A table rig on which children practise braking needs a crosspiece at its rear, 60 a year, to carry the handlebar's stem and steady the rig sideways. Take the middle of its top face as datum. The stem, a 22.2 mm tube, stands 20 mm ahead of it; its M8 bolt comes straight down into a nut made for an 8 mm profile slot, and the bolt's tip ends 11 mm below the top face, give or take 2 mm. A 40 x 40 mm beam butts against the front face at mid-height, 40 mm ahead of the datum, held by two M5 screws 25.2 mm apart into the same kind of slot nut. A child may push down with 50 N on one grip, 220 mm to the side; the rig can be clamped to the table.

Both neighbours use 8 mm slot nuts, so slotted profile gives every seat without machining. An 80 x 40 section in 6063-T6 has two slots in its top face, 20 mm either side of the middle, and the front one lies exactly under the stem. Its front slot is at mid-height, where the beam's two nuts go.

The slot is 12.25 mm deep. A bolt at the long end of its tolerance reaches 13 mm and would bottom before it clamped, so the floor is drilled 9 mm in diameter to 16 mm below the face, at mid-length.

The beam is sawn to 170 mm, which gives 85 mm of foot on each side. That steadies the rig at rest. It doesn't hold 50 N at 220 mm, which acts 135 mm outside that foot, so the table clamp takes that load.

CAD program (build123d, mm):

```python
"""Cross beam. Z runs along it from the middle of one end; its top face is at Y = -20 and its front at X = -40, so the brief's datum lies at (0, -20, 85)."""

from build123d import *

BEAM = 40
CROSS_W = 80
CROSS_L = 170
BEAM_CORNER = 4
SLOT_8 = dict(mouth=8, lip=4.5, wide=16.5, side=6.5, deep=12.25, core=6.8)  # 8 mm slot of 40 mm profiles
STEM_X = 20
STEM_RELIEF_D, STEM_RELIEF_DEPTH, STEM_RELIEF_POINT = 9, 16, 2.7  # room in the cross beam for the tip of the stem's bolt
STEM_RELIEF = Plane((STEM_X - CROSS_W / 2, -BEAM / 2, CROSS_L / 2), z_dir=(0, -1, 0))  # the mouth of its hole, in the cross beam's own frame


def slotted(width, height, corner, mouth, lip, wide, side, deep, core):
    """Section of a slotted profile, made of square cells with a slot in each open face."""
    cells = [(k + 0.5) * height - width / 2 for k in range(round(width / height))]
    half = [(mouth / 2, 1), (mouth / 2, -lip), (wide / 2, -lip), (wide / 2, -side), (wide / 2 - deep + side, -deep)]
    faces = [Pos(x, way * height / 2) * Rot(0, 0, 90 - 90 * way) for x in cells for way in (-1, 1)]
    faces += [Pos(way * width / 2, 0) * Rot(0, 0, -90 * way) for way in (-1, 1)]
    with BuildSketch() as section:
        RectangleRounded(width, height, corner)
        with Locations(*faces):
            Polygon(*half, *[(-x, y) for x, y in half[::-1]], align=None, mode=Mode.SUBTRACT)
        with Locations(*[(x, 0) for x in cells]):
            Circle(core / 2, mode=Mode.SUBTRACT)
        if height == BEAM:
            with GridLocations(width - 12, height - 12, 2, 2):
                RectangleRounded(8, 8, 2, mode=Mode.SUBTRACT)
        if len(cells) > 1:
            quarter = [(9.5, 17.5), (9.5, 11.5), (14.5, 6.5)]
            right = quarter + [(x, -y) for x, y in quarter[::-1]]
            Polygon(*right, *[(-x, y) for x, y in right[::-1]], align=None, mode=Mode.SUBTRACT)
    return section.sketch


with BuildPart() as beam:
    extrude(slotted(CROSS_W, BEAM, BEAM_CORNER, **SLOT_8), CROSS_L)
    # The slot's floor is drilled through under the stem, so that its bolt can't bottom
    with Locations(STEM_RELIEF):
        Hole(STEM_RELIEF_D / 2, STEM_RELIEF_DEPTH)
    with Locations(STEM_RELIEF.offset(-STEM_RELIEF_DEPTH - STEM_RELIEF_POINT / 2)):
        Cone(0, STEM_RELIEF_D / 2, STEM_RELIEF_POINT, mode=Mode.SUBTRACT)

result = beam.part
```
